The piston of an air gripper pulls and pushes a steel plunger that moves the jaws. This part links the two.

- The piston's front face and the plunger's rear face are 32.5 mm apart.
- The piston has a recess 12 mm across and 3 mm deep, with a copper sealing ring 1 mm thick at its bottom.
- A single M6 × 50 screw comes through the piston from behind and threads into the plunger. It should clamp all three together.
- On its way the rod runs through a bronze bush of 12.02 mm and an O-ring for 12 mm. Both are already in place when it is pushed through, plunger end first.
- Force at 8 bar: up to 1,840 N pushing and 1,750 N pulling.
- Stroke 13 mm, greased; the air may be moist.
- 200 a year.

With one screw running through everything, the rod becomes a spacer tube that is always in compression. It needs no threads of its own.

It is 34.5 mm long: 32.5 between the faces, plus 3 for the recess, less 1 for the sealing ring. The outside is 11.97 mm, which leaves 0.05 mm in the bush. The 6.6 mm bore clears the M6 screw. That leaves 78 mm² of section, so the full 1,840 N adds only 24 MPa to the screw's clamping.

Stainless 303 keeps a smooth surface under the O-ring in moist air, and it turns easily. Plain steel could pit there and wear the seal.

The front end tapers from 11.97 to 11 mm over 1.2 mm, so that it slips through the O-ring without cutting it. The rear end has a shorter 0.5 mm chamfer to enter the recess. Both ends are faced square, because they set the plunger square to the piston when the screw is tightened.

The model, in OpenSCAD:

```openscad
// Piston rod.

$fn = 96;

JAW_X = 98;
OVER_JAWS = 120.4;
JAW_STROKE = 10.4;
JAW_END = 56;
JAW_OPENS = OVER_JAWS / 2 - JAW_END;
PISTON_STROKE = 13;
PISTON_AHEAD = JAW_OPENS * PISTON_STROKE / JAW_STROKE;
BORE_FLOOR = 67;
PISTON_FRONT = BORE_FLOOR - PISTON_AHEAD;
PLUNGER_LONG = 10;
PLUNGER_X = JAW_X + PISTON_STROKE / 2 - PISTON_AHEAD;

// Revolves a half section of (radius, height) about the z axis.
module spun(points) {
    rotate_extrude()
        polygon(points);
}

ROD_SEAT = 3;
SEALING_RING = [10, 6.2, 1];
ROD_LONG = PLUNGER_X - PLUNGER_LONG / 2 - PISTON_FRONT + ROD_SEAT - SEALING_RING[2];
ROD_SECTION = [
    [3.3, 0],
    [5.5, 0],
    [5.985, 0.5],
    [5.985, ROD_LONG - 1.2],
    [5.5, ROD_LONG],
    [3.3, ROD_LONG]
];

module stem() {
    spun(ROD_SECTION);
}

stem();
```
